A lamp board that shows a blown 22 x 58 fuse needs a contact to the fuse's lower cap, carrying 0.5 mA at 500 V AC in a dry switchboard; yearly need: 100,000. From the centre of its 0.9 mm solder hole, on the rear face of the upright 1 mm board, the fuse's axis lies 14.9 mm back and 8.6 mm sideways; the 22.2 mm lower cap spans 21.5 to 37.5 mm down, and the upper cap starts 4.5 mm up and needs 5.5 mm of air. The contact runs down a groove open toward the fuse, at its foot 2.5 mm wide and reaching 0.4 mm outboard of the hole's centre, whose floor slopes from 1 mm back at 1.4 mm down to 3.5 mm back at 12.5 mm down, then almost upright to 35 mm down; it presses with about 0.4 N as fuses slide in from above.

The contact has to reach a cap far below its solder hole and still press on it. I bend it from 0.7 mm phosphor bronze wire, which is springy, and tin it for soldering. All bends lie in one plane.

The end stands 0.8 mm proud of the board's front for the solder. Behind the board the wire turns down at 1.5 mm radius and slants toward the fuse, staying about 6.5 mm from the upper cap.

A 5.5 degree knee bears on the groove's floor where its slope ends. This shortens the lever from 28 mm to about 15.4 mm, stiffens the spring and spares the solder joint. The wire meets the cap 8.6 mm beside its axis, so only 7.5 / 11.45 = 0.65 of the contact force bends it forward; the groove's outer wall takes the sideways part. At 0.4 N the knee sees 0.65 x 0.4 x 15.4 / 0.034 = about 120 MPa, low for hard-drawn bronze.

Below the knee the wire leans 15.5 degrees, so an incoming cap pushes it aside. An arch of 7.3 mm radius touches the cap, and the cut end turns away from it.

The knee's angle sets the force. The cap pushes the arch about 0.1 mm sideways, onto the groove's wall, and 0.41 mm forward. The wire can turn on the knee, with about 13.5 mm of it above: it yields (15.4^3 / 3 + 15.4^2 x 13.5 / 4) / (110,000 x 0.0118) = about 1.6 mm per newton of forward force, so it presses on the cap with 0.41 / 1.6 / 0.65 = about 0.4 N. With a knee of 5 degrees the arch would stand 0.15 mm farther from the fuse and press with only 0.26 / 1.6 / 0.65 = about 0.25 N.

The part in CadQuery (millimetres):

```python
"""Lower contact wire.

y runs forward and z up; the centre of the solder hole on the board's rear face is at y = -1.6, z = 17.
The wire is drawn in the plane x = 0, though its hole lies at x = -8.6 from the fuse's axis.
"""

import math

import cadquery as cq

BOARD_T = 1
BOARD_Y = -1.6
WIRE_D = 0.7
WIRE_R = 1.5
ARCH_R = 7.3
WIRE_AT = {"upper": (8.6, 19), "lower": (-8.6, 17)}  # x and z of the holes in the board
WIRE_START = BOARD_Y + BOARD_T + 0.8
WIRES = {"upper": [(5.45, -90, WIRE_R), (6.6, 45, WIRE_R), (0, -80, ARCH_R), (2.2, 0, 0)],
         "lower": [(2.2, 80, WIRE_R), (11.2, -5.5, ARCH_R), (13.6, 40, ARCH_R), (1, 0, 0)]}  # the lower wire slants away from the upper cap


def path(legs, start, heading):
    """The middle line of a bent strip or wire."""
    line = cq.Workplane("YZ").moveTo(*start)
    for straight, turn, radius in legs:
        if straight:
            line = line.polarLine(straight, heading)
        if turn:
            chord = 2 * radius * math.sin(math.radians(abs(turn) / 2))
            way = math.radians(heading + turn / 2)
            line = line.tangentArcPoint((chord * math.cos(way), chord * math.sin(way)))
            heading += turn
    return line.wire()


name = "lower"

z = WIRE_AT[name][1]
line = path(WIRES[name], (WIRE_START, z), 180)
wire = cq.Workplane("XZ", origin=(0, WIRE_START, z)).circle(WIRE_D / 2).sweep(line)

result = wire
```
